Job: join a drone's propeller to its thin steel rotor shaft, so that the propeller can be changed and the drive withdrawn downward through the arm. Datum: rotor axis; heights from the arm's underside, in mm.

- Shaft end: 1.6 diameter, knurled, from 12.75 to 15.2.
- Upper bearing: 5 outside, 2 bore, top face at 12.6. The rotor needs 0.15 of end float above it, and rests on it when stopped.
- Arm's roof: 5.6 hole, up to 15.4.
- Propeller hub: underside at 15.9, 1.1 thick; hole of 3.85 with two flats 3.05 apart.
- Propeller cap: underside at 18.9, carried by the hub's posts; a 1.4 x 4 screw comes down the axis, its tip at 16.0.
- Loads: torque 4.7 mN m, lift 0.5 N.
- 0 to 40 °C, dry; 400,000 a year.

The piece must grip a knurl and also hold a screw that is undone at each propeller change. Nylon is tough enough for both, and the shape moulds without slides.

The lower part is 4.8 mm across at its shoulder. That leaves 0.4 mm all round in the arm's 5.6 mm hole, so the whole drive can be drawn out. Its foot is at 12.75 mm, 0.15 mm above the bearing. The bore is 1.51 mm for the 1.6 mm knurl.

The hub sits on the shoulder at 15.9 mm. Above it a 3.8 mm round with flats 3.0 mm apart carries the torque, so the screw only holds the propeller down. The top ends at 18.85 mm, 0.05 mm short of the cap. The screw therefore pulls cap and hub onto the shoulder instead of closing on the adapter. Its 1.1 mm pilot runs down to the shaft's bore, clear of the screw's tip.

The model, in CadQuery:

```python
"""Hub adapter."""

import math
import cadquery as cq

DRAFT = 1.0
GAP = 0.1
SMALL = dict(d=1.4, head=2.7, high=1.16, pilot=1.1, clear=1.6, boss=3.2, pocket=3.1)
CARRIER_Z = (4.4, 12.6)
SHAFT_END = 1.6
SHAFT_TOP = 15.2
END_FLOAT = 0.15
ADAPTER_D, ADAPTER_FOOT, ADAPTER_DRIVE, ADAPTER_FLATS = 4.8, CARRIER_Z[1] + END_FLOAT, 3.8, 3
BITE = 0.09
BLADE_THICK = 1.7
HUB_Z = 15.9
HUB_PLATE = 1.1
BLADE_Z = HUB_Z + HUB_PLATE + GAP + BLADE_THICK / 2
CAP_Z = BLADE_Z + BLADE_THICK / 2 + GAP


def turned(profile):
    """Revolves a (radius, z) profile about z."""
    return cq.Workplane("XZ").polyline(profile).close().revolve(360, (0, 0, 0), (0, 1, 0))


def slope(degrees):
    return math.tan(math.radians(degrees))


def adapter_drive(start, end):
    """A round with two flats, square to y."""
    plane = cq.Workplane("XY", origin=(0, 0, start))
    flats = plane.rect(2 * ADAPTER_DRIVE, ADAPTER_FLATS).extrude(end - start)
    return plane.circle(ADAPTER_DRIVE / 2).extrude(end - start).intersect(flats)


def make_hub_adapter():
    """It passes the hole in the arm's roof, so the drive comes out whole once the propeller is off"""
    bore, top = (SHAFT_END - BITE) / 2, CAP_Z - GAP / 2
    foot = ADAPTER_D / 2 - (HUB_Z - ADAPTER_FOOT) * slope(DRAFT)
    body = turned([
        (bore + 0.2, ADAPTER_FOOT),
        (foot, ADAPTER_FOOT),
        (ADAPTER_D / 2, HUB_Z),
        (0, HUB_Z),
        (0, SHAFT_TOP + 0.3),
        (bore, SHAFT_TOP + 0.3),
        (bore, ADAPTER_FOOT + 0.2),
    ])
    drive = adapter_drive(HUB_Z, top).faces(">Z").edges().chamfer(0.2)
    return (
        body.union(drive)
        .faces(">Z").workplane(origin=(0, 0, 0))
        .hole(SMALL["pilot"], top - SHAFT_TOP)
    )


result = make_hub_adapter()
```
